A robot vacuum's battery goes into a pocket from below, and a screwed cover closes it. This part keeps the battery from rattling.
- The battery weighs 390 g and is 137 mm long and 38.5 mm wide. Its long upper edges are rounded by 9 mm.
- With the cover on, there are 3 mm between the battery's top and the pocket's flat roof.
- The pocket is 145 by 40 mm inside. The battery's plug and leads are at one end, and need that end free.
- The robot bumps into furniture and drops off sills all day. The cells get warm.
- It must stay in the pocket when the battery is changed.
- Number: 30,000 a year.

Three millimetres of gap will vary with the battery's wrap and the mouldings, so the filler has to be soft. I take foam 4 mm thick: the cover presses it by 1 mm, a quarter of its height, which holds the battery down without straining the cover's screws.

The battery's top is flat over only 20.5 mm, between its rounded edges. A strip 18 mm wide stays on the flat. At 110 mm it leaves 13.5 mm free at each end of the battery, so it can't creep under the leads.

It is die-cut from sheet with an adhesive back and stuck to the pocket's roof, so it stays there when the battery comes out. Corners of 2 mm keep it from peeling.

The model, in build123d:

```python
"""Battery pad."""

from build123d import *

def rect(x0, x1, y0, y1, r=0):
    with BuildSketch() as s:
        with Locations(((x0 + x1) / 2, (y0 + y1) / 2)):
            RectangleRounded(abs(x1 - x0), abs(y1 - y0), r) if r else Rectangle(abs(x1 - x0), abs(y1 - y0))
    return s.sketch


def plate(w, h, r=0, at=(0, 0), grow=0):
    """A centred rectangle, grown all round."""
    return rect(at[0] - w / 2 - grow, at[0] + w / 2 + grow, at[1] - h / 2 - grow, at[1] + h / 2 + grow, r and max(r + grow, 0.3))


with BuildPart() as p:
    extrude(plate(110, 18, 2), amount=4)

result = p.part
```
